- A thumb slides this 4.5 mm inward to unlatch a server bezel; springs return it. 100,000 a year, indoors.
- Datum: x inward from the bezel's end, y from mid-height, z back from the front.
- Cap: guide ribs with 14.2 mm between them about y 0, tops at z 15; end walls at x 1.5 and 23.5 stop it. Window x 6.4–18.8, 14 wide; the cap's face there slopes from z 9.7 to 7.2.
- Springs: two, 4 mm across, at y ±10.3, z 13, outer ends at x 11.4; 7 N together at full stroke.
- Steel latch slider, 1.2 thick, lies on it at z 16.6, with 2.2 mm holes at (6, ±11).
- Frame plate from z 18 to 20, with 3 mm slots, x 14–22.5, y ±24.5, to show the stroke.
- Lock bolt crosses behind it from x 15.4, front face z 16.6; its teeth, 3 wide, stand at y 1.5 and 15.5 when free.
- Locked, the slider is blocked and the thumb gives 100 N.

It rubs on plastic ribs at every use, so it is acetal, greased. A flat bar 1.5 mm thick rides on the rib tops, and two runners under it fill the guide with 0.1 mm a side. The sled is 17.3 mm long, which leaves 4.6 mm to the inner stop.

- The pad is 7.5 × 13.6 mm, with three ribs across the push. Its outer edge stands 3.2 mm out of the cap's face at rest and 2.3 mm at full stroke, so the thumb pushes on an edge and not by friction alone. It is cored to 1.5 mm walls.
- Two studs are 0.08 mm over the slider's holes, for a press fit. Locked, they carry 100 / (2 × 4.1) = 12 MPa of shear.
- Two blades take the springs.
- Under the bolt the bar drops to z 16, 0.6 mm clear, with a 5 mm lane for each tooth.
- Two 2 mm pins show in the plate's slots.

The model, in FreeCAD:

```python
"""Release button. A ribbed thumb pad on a greased sled. Two blades take up the springs, and two pins show the stroke in the end plate's slots."""

from math import radians, sin, tan
import FreeCAD as App
import Part
from FreeCAD import Vector

DRAFT = 1
PLAY = 0.1
GAP = 0.2
ROOM = 0.3
HEIGHT = 83
REAR = 20
PLATE = 2
SEAT = REAR - PLATE
CAP = 25
WALL = 1.5
RIB = 1
LEAD = 0.6
STROKE = 4.5
STEEL = 1.2
SLIDER_Z = SEAT - GAP - STEEL
FLANGE_X = (7.2, 12.1)
SLIDER_X = (2, 10.5)
ARM_X = 6
ARM_Y = 25
HEEL_X = 15.2
HEEL_Y = 7
STUDS, STUD_D, STUD_TIGHT = [(6, 11), (6, -11)], 2.2, 0.08  # the slider is pressed onto two studs of the button
PIN_X = 15.5
PIN_Y = 24.5
PIN_D = 2
PIN_EAR = 2.2
PAD_X, PAD_L, PAD_Z, PAD_RIBS, RUNNER_W = 6.6, 7.5, 6.5, 2.2, 2.5
SLED_X, SLED_W, SLED_Z, BAR_Z = (WALL + PLAY, CAP - WALL - PLAY - STROKE), 14, 13, 15.1  # the button runs between the cap's two middle ribs
UNDER_Z, LANE_W = SLIDER_Z - 2 * ROOM, 5  # the button's level where it passes under the lock bolt, and the lane for each tooth
SPRING_D = 4
SPRING_FITTED = 12
GUIDE_Y = (SLED_W + RIB) / 2 + PLAY
BLADE_W = 2
SPRING_X, SPRING_Y, SPRING_Z = CAP - WALL - PLAY - SPRING_FITTED, GUIDE_Y + (RIB + SPRING_D) / 2 + GAP, BAR_Z - PLAY - SPRING_D / 2
RIB_YS = GUIDE_Y, 2 * SPRING_Y - GUIDE_Y, 18.5
LOCK_TURN = 90
CRANK_R = 6
THROW = 2 * CRANK_R * sin(radians(LOCK_TURN / 2))


def outline(x0, x1, y0, y1, z, r=0):
    """A rectangular wire at height z, with corners of radius r."""
    if not r:
        return Part.makePolygon([Vector(x, y, z) for x, y in [(x0, y0), (x1, y0), (x1, y1), (x0, y1), (x0, y0)]])
    arcs = [
        Part.makeCircle(r, Vector(x, y, z), Vector(0, 0, 1), angle, angle + 90)
        for x, y, angle in [(x1 - r, y0 + r, 270), (x1 - r, y1 - r, 0), (x0 + r, y1 - r, 90), (x0 + r, y0 + r, 180)]
    ]
    edges = []
    for i, arc in enumerate(arcs):
        before = arcs[i - 1]
        edges.append(Part.makeLine(before.valueAt(before.LastParameter), arc.valueAt(arc.FirstParameter)))
        edges.append(arc)
    return Part.Wire(edges)


def end_edges(solid, z):
    """The edges that lie at height z."""
    return [e for e in solid.Edges if all(abs(v.Z - z) < 1e-5 for v in e.Vertexes)]


def block(x0, x1, y, width, z0, z1, draft=DRAFT, radius=0, edge=0):
    """A drafted rib, pad or pocket from x0 to x1, centred on y; radius rounds its corners, and edge its end at z1."""
    inset = abs(z1 - z0) * tan(radians(draft))
    y0, y1 = y - width / 2, y + width / 2
    start = outline(x0, x1, y0, y1, z0, radius)
    end = outline(x0 + inset, x1 - inset, y0 + inset, y1 - inset, z1, radius - inset if radius else 0)
    solid = Part.makeLoft([start, end], True, True)
    return solid.makeFillet(edge, end_edges(solid, z1)) if edge else solid


def pin(d, z0, z1, lead=LEAD, draft=DRAFT / 2):
    """A round pin with a pointed lead-in, d across below the lead-in and wider at z0."""
    length = z1 - lead - z0
    shank = Part.makeCone(d / 2 + length * tan(radians(draft)), d / 2, length, Vector(0, 0, z0))
    point = Part.makeCone(d / 2, d / 2 - lead * tan(radians(30)), lead, Vector(0, 0, z1 - lead))
    return shank.fuse(point)


def about_x(half):
    return half + [(x, -y, r) for x, y, r in reversed(half)]


def button_hollow():
    return block(PAD_X + WALL, PAD_X + PAD_L - WALL, 0, SLED_W - 2 * (WALL + GAP), SLIDER_Z, PAD_Z + WALL, radius=0.8, edge=0.5)


(x0, x1), waist, ear = SLED_X, RIB_YS[1] + 1, PIN_EAR

# corners (x, y, radius)
corners = about_x([
    (x0, ARM_Y - 1, 1), (ARM_X, ARM_Y - 1, 1), (ARM_X, PIN_Y + ear, 1), (PIN_X + ear, PIN_Y + ear, 2), (PIN_X + ear, PIN_Y - ear, 2), (FLANGE_X[1], PIN_Y - ear, 1),
    (FLANGE_X[1], waist, 2), (HEEL_X, waist, 1), (HEEL_X, SLED_W / 2, 0.5), (x1, SLED_W / 2, 0.5),
])
points = [Vector(x, y, BAR_Z) for x, y, r in corners]
button = Part.Face(Part.makePolygon(points + points[:1])).extrude(Vector(0, 0, SLIDER_Z - BAR_Z))
for x, y, r in corners:
    middle = Vector(x, y, (BAR_Z + SLIDER_Z) / 2)
    corner = min(button.Edges, key=lambda e: e.CenterOfMass.distanceToPoint(middle))
    button = button.makeFillet(r, [corner])

button = button.cut(block(HEEL_X - 1, CAP, 0, HEIGHT, SEAT, UNDER_Z))  # it passes under the lock bolt
for y in (HEEL_Y, -HEEL_Y):  # lanes for the teeth of the unlocked bolt
    button = button.cut(block(SLIDER_X[1], CAP, y + THROW, LANE_W, SEAT, UNDER_Z))

for side in (-1, 1):
    button = button.fuse(block(x0, x1, side * (SLED_W - RUNNER_W) / 2, RUNNER_W, BAR_Z, SLED_Z, DRAFT / 2, radius=0.5))
button = button.fuse(block(PAD_X, PAD_X + PAD_L, 0, SLED_W - 2 * GAP, BAR_Z, PAD_Z, radius=1, edge=0.6))
for i in (-1, 0, 1):
    x = PAD_X + PAD_L / 2 + i * PAD_RIBS
    button = button.fuse(block(x - 0.6, x + 0.6, 0, SLED_W - 4, PAD_Z, PAD_Z - 0.5, 20))

for side in (-1, 1):
    button = button.fuse(block(SPRING_X - WALL, SPRING_X, side * SPRING_Y, BLADE_W, BAR_Z, SPRING_Z - SPRING_D / 2 - ROOM, DRAFT / 2, edge=ROOM))
    button = button.fuse(pin(PIN_D, UNDER_Z, REAR - GAP).translated(Vector(PIN_X, side * PIN_Y, 0)))

for x, y in STUDS:
    stud = Part.makeCylinder((STUD_D + STUD_TIGHT) / 2, STEEL - PLAY, Vector(x, y, SLIDER_Z))
    button = button.fuse(stud.makeChamfer(GAP, end_edges(stud, SLIDER_Z + STEEL - PLAY)))
button = button.cut(button_hollow()).removeSplitter()

result = button
Part.show(result)
```
